A safety laser scanner of 0.8 kg hangs head down through a deck opening in a delivery robot, and this part holds it there so that both can be lifted out together from above. Measured from the scanner's axis, the scanner has M4 threads at ±20 mm lengthwise and ±28 mm across, and the deck has M4 threads at ±20 and ±52 mm; the opening is 84 mm wide and the scanner body 80 × 80 mm. Knocks of 3 g must not bend it. It sits indoors behind a cover, and 200 are needed a year.

All eight screws lie in one plane, so a flat plate is enough: 80 × 120 mm of 2 mm S235, laser-cut, tumbled and zinc-plated, with no bend to set the scanner askew.

The 120 mm length bridges the 84 mm opening and leaves 8 mm of metal beyond the outer screws' centres. The 80 mm width matches the scanner.

All holes are 4.5 mm, plain clearance for M4. The inner four screws hold the scanner and the outer four hold the plate, so undoing the outer ones frees the pair.

At 3 g the scanner pulls with 24 N. Half of that acts 14 mm inside each edge of the opening: 12 × 14 = 168 N·mm, on 47 mm³ across two holes, is under 4 MPa. The 5 mm corner radii spare the hands that lift it.

The model, in build123d:

```python
"""Scanner plate. The scanner hangs from it, and lifts out with it."""

from build123d import *

TAB_T = 2
SCANNER_X = -420
SCANNER_PLATE = (80, 120)
CLEAR = {3: 3.4, 4: 4.5, 5: 5.5, 6: 6.6, 8: 9, 10: 11}
SIDES = (-1, 1)


def corners(dx, dy, x=0, y=0):
    return [(x + i * dx / 2, y + j * dy / 2) for i in SIDES for j in SIDES]


SCANNER_PITCH = (40, 56)
PLATE_SCREWS = corners(40, SCANNER_PLATE[1] - 16, SCANNER_X)
SCANNER_SCREWS = corners(*SCANNER_PITCH)

with BuildPart() as part:
    with BuildSketch():
        RectangleRounded(*SCANNER_PLATE, 5)
        with Locations(*[(x - SCANNER_X, y) for x, y in PLATE_SCREWS], *SCANNER_SCREWS):
            Circle(CLEAR[4] / 2, mode=Mode.SUBTRACT)
    extrude(amount=TAB_T)

result = part.part
```
